A sun sensor sits on top of a solar tracker's right upright. You design the front half of its case; a back half closes it. Sealed to IP54, always in the sun, sometimes used as a handle. 2,000 a year.

Origin: the sensor's centre, on the joint plane, which is also the upright's middle plane.
- The upright ends 104 mm below: an octagon 57 x 30 mm with 11 mm corners, walls 1.5 mm, front 3 mm with a rib 7 mm wide inside. Two ribs inside its back take up the middle 14.4 mm. Four 3 mm screws pass through its front, 7 and 18 mm below its end, 13.5 mm either side.
- Clear dome, 47 mm across with a 53 mm flange, glued in from behind.
- Light pipe, 8 mm, 56 mm below centre.
- Circuit board, 1.6 mm thick and 52 mm wide, from 66 mm below to 37 mm above centre, its back 3 mm in front of the joint. 2.9 mm tapping screws at (±20, -40) and (0, 31.5).
- Back half: 2.9 mm tapping screws at (±30, -12) and (±12, -86). Its lip squeezes a 2 mm foam gasket to 1.3 mm.
- A 9 mm cable sleeve enters at the upright's end.

ASA, because this face looks at the sun all its life. The bosses, seal groove and mounting tongue come out of one injection mould.

The case carries on the upright's octagon as a neck, 57 mm wide and 15 mm deep to the front, and widens to a disc of 44 mm radius that leaves room for board and dome. Walls are 2.5 mm.

**Mounting.** A hollow tongue reaches 25 mm into the upright and fills the front of its bore, with a slot for the rib. It backs the screws against a push from the front or the side; a pull along the upright is left to the four screws and the back half's two. On its own this tongue is too weak for a handle: 100 N toward the sun at the sensor's centre, 104 mm above the upright, puts 10.4 N m on the tongue's section modulus of about 50 mm³. That is some 210 MPa, and ASA yields at about 45. So the back half's designer is asked for a tongue too, 25 mm long with 2.5 mm walls and a slot 16.4 mm wide for the back's ribs. Two 3 mm screws hold it through the upright's back, 6 mm below its end and 12 mm either side, in bosses 8 mm deep. The upright's designer is asked for their two 3.4 mm holes; that wall of 1.5 mm is too thin for countersinks, so these screws have pan heads. The two tongues then share the moment about 20 mm apart, with 520 N each and under 10 MPa of direct stress. The back's two screws take 260 N each, about 11 MPa on their bosses. Until the back half and the upright are drawn so, the case is too weak for a handle and must not be made.

**Sealing.** The rim is widened to 4.2 mm, with a rebate 2.8 mm deep: 1.3 mm for the squeezed gasket and 1.5 mm for the back's lip. At the neck's end, half a 9 mm hole grips the cable sleeve.

**Inside.** Bosses for the case screws end at the joint. Those for the board end at 4.6 mm, against its front. The top screw goes through the board, so it holds board and case together. The pilots for case and board are blind, so none of these screws breaks the sunny face.

The part in CadQuery (millimetres):

```python
"""Sensor front."""

import cadquery as cq

MOULD_BLEND = 0.6  # inside corners of mouldings
BOARD_THICK = 1.6
UPRIGHT_WIDTH = 57
UPRIGHT_DEPTH = 30
UPRIGHT_CHAMFER = 11
UPRIGHT_TOP = 1020
UPRIGHT_WALL = 1.5
UPRIGHT_FACE = 3
SPINE_WIDTH = 7
SENSOR_U = 1124
SENSOR_R = 44
SENSOR_WALL = 2.5
DOME_R = 23.5
LENS_U = -56
SENSOR_LIP, SENSOR_SCREWS = 1.5, [(-30, -12), (30, -12), (-12, -86), (12, -86)]
SENSOR_BOARD_W, SENSOR_BOARD_HOLES = 3, [(-20, -40), (20, -40), (0, 31.5)]
SENSOR_RIMS = (4.2, 3.4)
SENSOR_REBATE = 1.15
SENSOR_GASKET_GAP = 1.3
SENSOR_GROMMET_D = 9
NECK_SCREWS = [(x, u) for x in (-13.5, 13.5) for u in (1002, 1013)]

face, end = UPRIGHT_DEPTH / 2, UPRIGHT_TOP - SENSOR_U
neck = [(x, u - SENSOR_U) for x, u in NECK_SCREWS]


def slab(x0, x1, y0, y1, bottom, top):
    """A block between two heights, with 1 degree of draft toward the second."""
    return (
        cq.Workplane(origin=((x0 + x1) / 2, (y0 + y1) / 2, bottom))
        .rect(x1 - x0, y1 - y0)
        .extrude(top - bottom, taper=1)
    )


def upright_bore(grow=0):
    """The upright's bore, widened by grow; the front wall is thicker than the others"""
    inset, more = UPRIGHT_WALL - grow, UPRIGHT_FACE - UPRIGHT_WALL
    x, y, c = UPRIGHT_WIDTH / 2 - inset, UPRIGHT_DEPTH / 2 - inset, UPRIGHT_CHAMFER - inset * (2 - 2**0.5)
    right = [(x - c, -y), (x, c - y), (x, y - c), (x - c + more, y - more)]
    left = [(-px, py) for px, py in reversed(right)]
    return cq.Workplane("XZ", origin=(0, end + 2, 0)).polyline(right + left).close().extrude(32)


def sensor_plan(inset, low=end - 20):
    r, half = SENSOR_R - inset, UPRIGHT_WIDTH / 2 - inset
    wire = (
        cq.Workplane()
        .moveTo(half, low)
        .lineTo(half, -72 + inset / 3)
        .lineTo(r, -50 + inset / 3)
        .lineTo(r, 0)
        .threePointArc((0, r), (-r, 0))
        .lineTo(-r, -50 + inset / 3)
        .lineTo(-half, -72 + inset / 3)
        .lineTo(-half, low)
        .close()
        .val()
    )
    return wire.fillet2D(4, [v for v in wire.Vertices() if -80 < v.Center().y < -40])


def sensor_rim(inset):
    return cq.Workplane(obj=sensor_plan(inset, end + inset)).toPending()


def sensor_body(inset):
    half, rim = UPRIGHT_DEPTH / 2 - inset, 5.5 - 0.4 * inset
    sections = [
        sensor_plan(inset + step).moved(cq.Location((0, 0, z)))
        for z, step in ((0, 0), (rim, 0.15), (half, half - rim - 1))
    ]
    body = cq.Workplane(obj=cq.Solid.makeLoft(sections, True))
    return body.intersect(slab(-60, 60, end + inset, 60, 0, 20))


def sensor_shell(rim, *bosses):
    """The rim is widened for the gasket. Each row of bosses is (diameter, places, their free end)."""
    floor = UPRIGHT_DEPTH / 2 - SENSOR_WALL
    room = (
        sensor_body(SENSOR_WALL)
        .faces(">Z")
        .edges("not <Y")
        .fillet(MOULD_BLEND)
        .intersect(sensor_rim(rim).extrude(floor + 1, taper=1))
    )
    for d, places, free in bosses:
        boss = (
            cq.Workplane("XZ")
            .polyline([
                (0, free),
                (d / 2 - 0.2, free),
                (d / 2, floor),
                (d / 2 + 0.7, floor),
                (d / 2 + 0.7, floor + 1),
                (0, floor + 1),
            ])
            .close()
            .revolve(360, (0, 0), (0, 1))
            .edges(cq.selectors.RadiusNthSelector(1))
            .fillet(MOULD_BLEND)
        )
        for x, y in places:
            room = room.cut(boss.translate((x, y, 0)))
    return sensor_body(0).cut(room)


# goes into the upright; too weak for a handle until the back half has a tongue too
hollow = upright_bore(-SENSOR_WALL).edges("|Y").fillet(1)
tongue = (
    upright_bore(-0.02)
    .cut(hollow.cut(slab(-30, 30, end - 0.4, end + 2, face, 0)))
    .union(
        cq.Workplane(origin=(0, 0, face - UPRIGHT_FACE - 2))
        .pushPoints(neck)
        .circle(6.6 / 2)
        .extrude(4 - (face - UPRIGHT_FACE - 2), taper=1)
    )
    .cut(
        slab(
            -SPINE_WIDTH / 2 - 1, SPINE_WIDTH / 2 + 1, end - 30, end + 0.3,
            face, face - UPRIGHT_FACE - SENSOR_WALL - 0.5,
        )
    )
    .intersect(slab(-23, 23, end - 25, end + 1.5, 0, face))
)

p = sensor_shell(
    SENSOR_RIMS[0],
    (5.8, SENSOR_SCREWS, 0),
    (5.8, SENSOR_BOARD_HOLES, SENSOR_BOARD_W + BOARD_THICK),
).union(tongue)

# takes the gasket and the back's lip
lip = SENSOR_LIP + SENSOR_GASKET_GAP
p = p.cut(
    sensor_rim(SENSOR_REBATE)
    .extrude(lip, taper=1)
    .cut(sensor_rim(SENSOR_RIMS[0] + 1).extrude(lip))
)

# the notch in which the two halves squeeze the cable's grommet
p = p.cut(cq.Workplane("XZ", origin=(0, end + 5, 0)).circle(SENSOR_GROMMET_D / 2).extrude(6))

p = p.cut(
    cq.Workplane()
    .pushPoints(SENSOR_SCREWS + SENSOR_BOARD_HOLES)
    .circle(2.45 / 2)
    .extrude(face - 2, taper=0.6)
)
p = p.cut(cq.Workplane().pushPoints(neck).circle(2.3 / 2).extrude(face))
p = p.cut(cq.Workplane(origin=(0, 0, face - SENSOR_WALL)).circle(DOME_R + 0.1).extrude(SENSOR_WALL))
p = p.cut(cq.Workplane(origin=(0, LENS_U, face - SENSOR_WALL)).circle(8 / 2).extrude(SENSOR_WALL))

result = p
```
